The robot's whole lift hangs under a removable 8 mm top plate. Your part gives that plate something to be screwed to along each side wall.

The wall is a 5 mm upright plate, 630 mm long at its top edge. The top plate's underside lies 10 mm above that edge. Take the wall's inner face and mid-length as datum: four M8x20 countersunk screws come down through the top plate, 15 mm outboard, at 110 and 285 mm each way from the middle. Bulkheads 5 mm thick meet the wall from 275 to 280 mm each way, and reach 30 mm outboard at the height of the wall's top.

The load is mainly downward, 1,650 N a side. The top plate comes off for service, so the threads are used again. Chassis welding will pull things slightly. 600 a year.

A plain flat bar does this: S235, 30 x 10 mm, sawn to 630 mm and welded along the wall's top edge. The 10 mm fills the gap under the top plate and gives each M8 screw 1.25 diameters of thread.

The width comes from the screw line. With one edge flush with the wall's inner face, 30 mm puts the threads in the middle of the bar. That leaves 6 mm between each hole and the wall's outer face, room for the weld and for the screw's tip, which comes 2 mm out below. The bulkheads support the bar across its full width near the end screws.

The holes are tapped after welding, both rails from one jig. Holes made beforehand would move with the weld and no longer match the top plate. The threads are masked when the chassis is powder coated.

The part in CadQuery (millimetres):

```python
"""Top rail.

x runs across the bar from its middle, which lies 15 outboard of the wall's inner face; y runs along it from mid-length, and z up from the wall's top edge.
"""

import cadquery as cq

WALL_Y = 315
RAIL_W, RAIL_T = 30, 10

RAIL_BOLTS = [(0, y) for y in (-285, -110, 110, 285)]

rail = (
    cq.Workplane("XY")
    .box(RAIL_W, 2 * WALL_Y, RAIL_T, centered=(True, True, False))
    .faces(">Z")
    .workplane()
    .pushPoints(RAIL_BOLTS)
    .hole(8)
)

result = rail
```
